- Holds a flat mica heater against the side of a vacuum oven's chamber. Mica that lifts from the metal overheats, so the whole face must be pressed.
- Heater: 180 x 60 x 3 mm, rated for 450 °C. Datum: the middle of its outer face.
- Two M4 studs come through the heater on its long centre line, 90 mm apart; their nuts give the pressure.
- On two of the oven's four heaters, a thermal cut-out sits in the middle of this part, on two M4 studs 50 mm apart along the same line. They are welded to the part's outer face and don't pass through it. It is 16 mm across and needs a flat seat.
- Room: glass wool starts 18 mm out from the heater's face. A rib stands 5 mm beyond one long edge, and the heater's ceramic outlet begins at one short edge.
- Needed: 1600 a year.

Two nuts have to press a plate that runs 45 mm past each of them. A flat strip of 0.8 mm sheet would curl up at its ends, so both long edges are folded outward to 9 mm. That raises the section from 60 x 0.8³ / 12 = 2.6 mm⁴ to about 280, for little extra metal.

The plate covers the heater exactly, 180 x 60 mm. More length would strike the ceramic outlet. The flanges stand inside that width, clear of the rib, and end 9 mm short of the wool.

Between them the web stays flat, so the cut-out lies on metal that follows the heater. Two 4.5 mm holes pass the heater's M4 studs. The cut-out's studs need none, since they are welded onto the web afterwards, on two plates in four.

It is laser cut and folded from stainless 304. Zinc coating would melt at about 420 °C, below the heater's rating, and aluminium would go soft.

The part in build123d (millimetres):

```python
"""Heater clamp."""

from build123d import *

CLEAR = {3: 3.4, 4: 4.5, 5: 5.5, 6: 6.6}
HEATER_L = 180
HEATER_W = 60
HEATER_STUDS = 90
CLAMP_T = 0.8


def bent(points, t, r=None):
    """Section of a folded sheet: the metal lies left of the path, with inside radius r (t if left out)."""
    path = [Vector(p) for p in points]
    ways = [(b - a).normalized() for a, b in zip(path, path[1:])]
    lefts = [Vector(-w.Y, w.X) for w in ways]
    corners = [p + (m + n) * (t / (1 + m.dot(n))) for p, m, n in zip(path[1:], lefts, lefts[1:])]
    with BuildSketch() as section:
        Polygon(*path, path[-1] + lefts[-1] * t, *corners[::-1], path[0] + lefts[0] * t, align=None)
        for p, q, u, v in zip(path[1:], corners, ways, ways[1:]):
            inside, outside = (q, p) if u.cross(v).Z > 0 else (p, q)
            fillet(section.vertices().sort_by_distance(inside)[0], r or t)
            fillet(section.vertices().sort_by_distance(outside)[0], (r or t) + t)
    return section.sketch


edge = HEATER_W / 2
with BuildPart() as part:
    extrude(Plane.YZ * bent([(-edge, 9), (-edge, 0), (edge, 0), (edge, 9)], CLAMP_T), HEATER_L / 2, both=True)
    with GridLocations(HEATER_STUDS, 0, 2, 1):
        Hole(CLEAR[4] / 2)

result = part.part
```
